We need the top half of a survey drone's fuselage, 60 a year. Datum: x aft from the nose, z up from the ground.

It meets the lower shell at these points (x / z / half width): 0/246/109, 238/222/132, 290/209/135, 520/209/135, 1413/222/128, 1500/202/133, 1843/193/133. The belly lies at z 178. Frames reach z 372 amidships.

Through each side pass:
- 25 tubes at x 365, z 226 and x 1540, z 220
- 10 tubes at 285/233 and 1460/227
- 12 bosses at 313/230, 1488/225 and 1573/217

A battery 158 long and 176 wide, centred at x 182, lifts out upwards. Hands must reach x 313 the same way. The deck takes a 22 socket at x 450, a 7 button at 520, a 12 grommet at 1604 and a radome's 2.9 screws at 1620 and 1688. Each side has a 2 mm air port at 800/280.

The fuselage carries 98 N m of twist. Sun heats the skin to 70 °C.

At 60 a year one forming tool is affordable and a mould isn't, so the shell is vacuum-formed from ASA, which stands sun and 70 °C. The sides lean in by at least 13° and the deck edges are rounded to 8 mm, so the sheet releases upwards.

The wall is 1.8 mm thick after forming. Amidships the sheet stretches from 266 to about 516 mm across, so it must start 1.94 times as thick, at 3.5 mm. With the belly closed, the section encloses about 43,000 mm², and 98 N m gives 98,000 / (2 × 43,000 × 1.8) = 0.63 MPa of shear.

Buckling sets that thickness. At 70 °C, with a modulus of about 1,500 MPa, the flat deck, 194 wide between frames 330 apart, buckles at 6.3 × 1,500 × (1.8 / 194)² = 0.81 MPa, which is 126 N m. A 1.2 mm deck would buckle at 0.36 MPa, which is only 37 N m. The thicker wall has its price: the shell weighs about 1.6 kg, 0.5 kg more than at 1.2 mm, and the drone's mass and balance must take that in.

The deck's underside lies at z 372.2 amidships. The frames' designer is asked to keep their edges 1.9 mm inside the shell's outer face, 0.6 mm more than a 1.2 mm wall would need. The glued faces of the hatch's ledge, the seam's tape and the side air ports move in by the same 0.6 mm, and the grommet is one for a 2 mm panel.

The joint dips below both wings, so every tube and boss passes through this shell alone. Those holes are 1 mm over size. A router cuts the joint line and the hatch opening, x 73 to 395 and up to 190 wide. That leaves room for a ledge round the battery's way out. The holes for deck fittings and air ports are drilled square to the surface.

The part in build123d (millimetres):

```python
"""Upper shell."""

import math
from functools import cache
from build123d import *

HALF_SPAN = 1000
PIVOT = {"front": (365, 226), "rear": (1540, 261)}  # x and z of the 25 tubes' axes, at HALF_SPAN from the middle
DIHEDRAL = {"front": 0, "rear": 2.7}
INCIDENCE = 5
WINGS, LEFT, RIGHT = ("front", "rear"), -1, 1
BOND = 0.1  # bond line on every glued face
M3_CLEAR = 3.4
LENGTH = 1843
SHELL = 1.8  # after forming; a 1.2 deck would buckle under the fuselage's twist in the sun
CHINE_Y, CHINE_Z, LEAN = 135, 209, 13  # the upper sides lean in from the chine
NOSE_Y, SHOULDER_X = 109, 238
CREASE = ((1256, 220), (1038, 374))  # x and z of the slanted crease, behind which the sides lean further in
TAIL_Y = (139, 28)  # half widths of the tail at HULL_LOW and HULL_HIGH
HULL_LOW, HULL_HIGH, RUN_OUT = 180, 400, 15
DECK_Z, DECK_EDGE_R = 374, 8
CROWN = [(0, 247.5), (45, 265), (111, 287), (177, 304), (244, 317), (310, 328), (380, 338), (460, 348), (620, 365), (780, DECK_Z)]
DECK_BREAK_X, DECK_END = 1420, (1765, 362)  # the transom falls from DECK_END to the tail edge
PARTING = [(0, 246), (SHOULDER_X, 222), (290, CHINE_Z), (520, CHINE_Z), (1413, 222), (1500, 202), (LENGTH, 193)]
PITOT_Z, STATIC_AT, NIPPLE = 244.2, (800, 280), (2, 1.4, 14)  # the airspeed ports, flush in the nose's edge and in both sides
HATCH = [(78, 90), (266, 90), (390, 82)]  # x and half width of the clear opening over the battery and the front wing's tubes
HATCH_R = 8
HATCH_LEDGE = 5
ARMING_X = 450
ARMING_D = 22
BUTTON_X = 520
BUTTON_D = 7
FITTING_X = 1620
FITTING_SCREW_X, FITTING_LEAD_X = (0, 68), -16
GROMMET = (12, 2, 8, 16, 2)  # hole, groove, bore, flange, flange thickness
SPAR_D = 25
FRONT_SPAR_X = -80
FRONT_SPAR_D = 10
LOCK_X = -52
LOCK_BOSS = 12
SERVO_PLUG_X = 33


def along(table, x, column=1):
    """Straight interpolation in a table of rows that start with their place."""
    a, b = next(((a, b) for a, b in zip(table, table[1:]) if x <= b[0]), table[-2:])
    return a[column] + (b[column] - a[column]) * (x - a[0]) / (b[0] - a[0])


def tan(degrees):
    return math.tan(math.radians(degrees))


def shifted(points, by):
    """An open chain of points, moved to its right by so much."""
    ways = [(Vector(b) - Vector(a)).normalized() for a, b in zip(points, points[1:])]
    normals = [Vector(w.Y, -w.X) for w in ways]
    moves = [(a + b) * (by / (1 + a.dot(b))) for a, b in zip(normals[:1] + normals, normals + normals[-1:])]
    return [(p[0] + m.X, p[1] + m.Y) for p, m in zip(points, moves)]


def both_sides(half):
    """The whole outline from the points (x, y) of its upper half, front to back."""
    return [(x, -y) for x, y in half] + list(half)[::-1]


def pod_frame(wing, side):
    x, z = PIVOT[wing]
    return Pos(x, side * HALF_SPAN, z) * Rot(side * DIHEDRAL[wing], 0, 0)


def wing_frame(wing, side):
    return pod_frame(wing, side) * Rot(0, INCIDENCE, 0)


def rod(d, x, y0, y1, z=0):
    """A round bar along y."""
    return Solid.make_cylinder(d / 2, y1 - y0, Plane((x, y0, z), z_dir=(0, 1, 0)))


def block(x0, x1, y0, y1, z0, z1):
    return Solid.make_box(x1 - x0, y1 - y0, z1 - z0, Plane((x0, y0, z0)))


def side_stations():
    """The edges of the upper sides: (x, y) at HULL_LOW and at HULL_HIGH."""
    heights = (HULL_LOW, HULL_HIGH)
    width = [CHINE_Y - (z - CHINE_Z) * tan(LEAN) for z in heights]
    narrower = (CHINE_Y - (PARTING[0][1] - CHINE_Z) * tan(LEAN) - NOSE_Y) * (SHOULDER_X + 2 * RUN_OUT) / SHOULDER_X
    crease = [along([(z, x) for x, z in CREASE], z) for z in heights]
    return [[(-2 * RUN_OUT, y - narrower) for y in width], [(SHOULDER_X, y) for y in width], list(zip(crease, width)), [(LENGTH + 2 * RUN_OUT, y) for y in TAIL_Y]]


def inset_stations(inset):
    return [[(x, y - inset * math.hypot(1, (low[1] - high[1]) / (HULL_HIGH - HULL_LOW))) for x, y in (low, high)] for low, high in side_stations()]


def side_y(x, z, inset=0):
    f = (z - HULL_LOW) / (HULL_HIGH - HULL_LOW)
    return along([(a[0] + (b[0] - a[0]) * f, a[1] + (b[1] - a[1]) * f) for a, b in inset_stations(inset)], x)


def deck_line(inset):
    """The top of the fuselage seen from the side, run out past nose and tail: the crown's points, then the straight ones."""
    tail = [(z, x) for x, z in (PARTING[-1], DECK_END)]
    straight = shifted([CROWN[-1], (DECK_BREAK_X, DECK_Z), DECK_END, (along(tail, HULL_LOW), HULL_LOW)], inset)
    return shifted([(-RUN_OUT, along(CROWN, -RUN_OUT)), *CROWN], inset)[:-1] + straight[:1], straight[1:]


def deck_z(x, inset=0):
    crown, straight = deck_line(inset)
    return along(crown + straight, x)


@cache
def hull_sides(inset):
    return Solid.make_loft([Wire.make_polygon([(x0, -y0, HULL_LOW), (x0, y0, HULL_LOW), (x1, y1, HULL_HIGH), (x1, -y1, HULL_HIGH)])
                            for (x0, y0), (x1, y1) in inset_stations(inset)], ruled=True)


def crown_curve(inset):
    crown, _ = deck_line(inset)
    return Edge.make_spline([Vector(p) for p in crown], [(Vector(crown[1]) - Vector(crown[0])).normalized(), Vector(1, 0)])


@cache
def under_deck(inset):
    crown, straight = deck_line(inset)
    with BuildPart() as body:
        with BuildSketch(Plane.XZ):
            with BuildLine():
                add(crown_curve(inset))
                Polyline(crown[-1], *straight, (straight[-1][0], HULL_LOW - 5), (crown[0][0], HULL_LOW - 5), crown[0])
            make_face()
        extrude(amount=2 * CHINE_Y, both=True)
    return body.part


@cache
def upper_hull(inset):
    _, straight = deck_line(inset)
    with BuildPart() as hull:
        add(under_deck(inset))
        add(hull_sides(inset), mode=Mode.INTERSECT)
        on_top = lambda p: abs(p.Z - deck_z(p.X, inset)) < 3 and abs(abs(p.Y) - side_y(p.X, p.Z, inset)) < 0.5
        transom = lambda p: abs(p.X - straight[1][0]) < 0.1 and abs(p.Y) < 0.1
        fillet([e for e in hull.edges() if on_top(e @ 0.5) or transom(e @ 0.5)], DECK_EDGE_R - inset)
    return hull.part


def beyond_parting(z):
    """All that lies between the parting of the shells and the level z."""
    line = [(-2 * RUN_OUT, PARTING[0][1]), *PARTING, (LENGTH + 2 * RUN_OUT, PARTING[-1][1])]
    with BuildPart() as room:
        with BuildSketch(Plane.XZ):
            Polygon(*line, (line[-1][0], z), (line[0][0], z), align=None)
        extrude(amount=2 * CHINE_Y, both=True)
    return room.part


def root_holes():
    """What passes through the upper shell's sides along the spars, as (wing, x along the chord, diameter)"""
    return [(wing, x, d + 1) for wing in WINGS for x, d in ((0, SPAR_D), (FRONT_SPAR_X, FRONT_SPAR_D), (LOCK_X, LOCK_BOSS))] + [("rear", SERVO_PLUG_X, LOCK_BOSS + 1)]


def root_bores():
    """The port side's; the starboard side is its mirror."""
    return [wing_frame(wing, LEFT) * Pos(0, HALF_SPAN - CHINE_Y, 0) * rod(d, x, -25, 25) for wing, x, d in root_holes()]


def deck_frame(x, y=0):
    """On the outside of the deck, with z pointing out."""
    at, way = Vector(x, deck_z(x)), Vector(1, deck_z(x + 0.5) - deck_z(x - 0.5))
    if x < CROWN[-1][0]:
        at = crown_curve(0).closest_points(at)[0]
        way = crown_curve(0).tangent_at(at)
    return Pos(at.X, y, at.Y) * Rot(0, -math.degrees(math.atan2(way.Y, way.X)), 0)


def grommet_frame():
    return deck_frame(FITTING_X) * Pos(FITTING_LEAD_X, 0)


def port_frames():
    """The pitot port and both static ports, with z pointing in."""
    x, z = STATIC_AT
    return [Location(Plane((0, 0, PITOT_Z), x_dir=(0, 1, 0), z_dir=(1, 0, 0)))] + [Location(Plane((x, side * side_y(x, z), z), x_dir=(1, 0, 0), z_dir=(0, -side, -tan(LEAN)))) for side in (LEFT, RIGHT)]


def deck_holes():
    """Round holes square to the upper shell, as (place, diameter)."""
    return ([(deck_frame(ARMING_X), ARMING_D + 0.2), (deck_frame(BUTTON_X), BUTTON_D + 0.2), (grommet_frame(), GROMMET[0])]
            + [(deck_frame(FITTING_X) * Pos(x, 0), M3_CLEAR) for x in FITTING_SCREW_X] + [(port * Rot(180, 0, 0), NIPPLE[0] + BOND) for port in port_frames()[1:]])


def hatch_outline(grow):
    half = [(HATCH[0][0] - grow, HATCH[0][1] + grow), (HATCH[1][0], HATCH[1][1] + grow), (HATCH[2][0] + grow, HATCH[2][1] + grow)]
    with BuildSketch() as outline:
        Polygon(*both_sides(half), align=None)
        fillet([v for v in outline.vertices() if abs(v.X - HATCH[1][0]) > 1], HATCH_R + grow)
    return outline.sketch


with BuildPart() as shell:
    add(upper_hull(0))
    add([upper_hull(SHELL), beyond_parting(0), block(-50, 0, -200, 200, 0, 500)], mode=Mode.SUBTRACT)
    extrude(hatch_outline(HATCH_LEDGE), amount=HULL_HIGH, mode=Mode.SUBTRACT)
    add(root_bores() + [place * Solid.make_cylinder(d / 2, 10, Plane((0, 0, -5))) for place, d in deck_holes()], mode=Mode.SUBTRACT)
    add(block(-50, LENGTH + 50, 0, 200, 0, 500), mode=Mode.SUBTRACT)  # leaves the port half, which makes both
    mirror(about=Plane.XZ)

result = shell.part
```
